Background: a 0.7 kg battery pack enters a mower's housing from below and rests on a hatch. Something above must keep it from jumping when the mower is tipped over or set down hard.

Requirements, from the midpoint between two plastic posts:

- The posts stand 79 mm to each side. Their flat tops are 7.2 mm across and take 3.5 mm thread-forming screws.
- The pack is 98 mm long in the direction of the posts. Its top lies 3 mm below theirs.
- A self-adhesive foam pad, 80 × 20 × 4.2 mm, goes between this part and the pack.
- Hold the pack against 5 g upwards, which is 34 N spread over the pad.
- The pack's socket begins 25 mm ahead of the line of posts. Sensor leads rise 92 mm to each side.
- Dry, inside a sealed box.
- Quantity: 30,000 a year.

This is a beam across two posts, and a flat strip does the job without a bend. I blank it from galvanised DX51D sheet in a compound die, holes and outline in one stroke, then tumble off the burrs.

The strip is 176 × 20 × 1.5 mm. Its width matches the foam pad and stays well clear of the battery's socket. Each end runs 9 mm past its screw and stops 4 mm short of the sensor leads.

With its ends taken as free to turn, 34 N over the 80 mm pad gives a moment of 34 × (158/4 − 80/8) = 1,003 N mm. The section modulus is 20 × 1.5²/6 = 7.5 mm³, so the stress is 134 MPa. A harder drop could bend it. The 3.9 mm holes give the screws some play, and the corners are rounded to 4 mm.

The model, in CadQuery:

```python
"""Battery strap."""

import cadquery as cq

MID = 3.5  # thread-forming screws
CLEAR = {MID: 3.9}
STRAP_SCREW = (74, 79)

STRAP_T = 1.5

strap = (
    cq.Workplane("XY")
    .rect(20, 2 * (STRAP_SCREW[1] + 9))
    .extrude(STRAP_T)
    .edges("|Z")
    .fillet(4)
    .faces(">Z")
    .workplane(origin=(0, 0, STRAP_T))
    .pushPoints([(0, -STRAP_SCREW[1]), (0, STRAP_SCREW[1])])
    .hole(CLEAR[MID])
)

result = strap
```
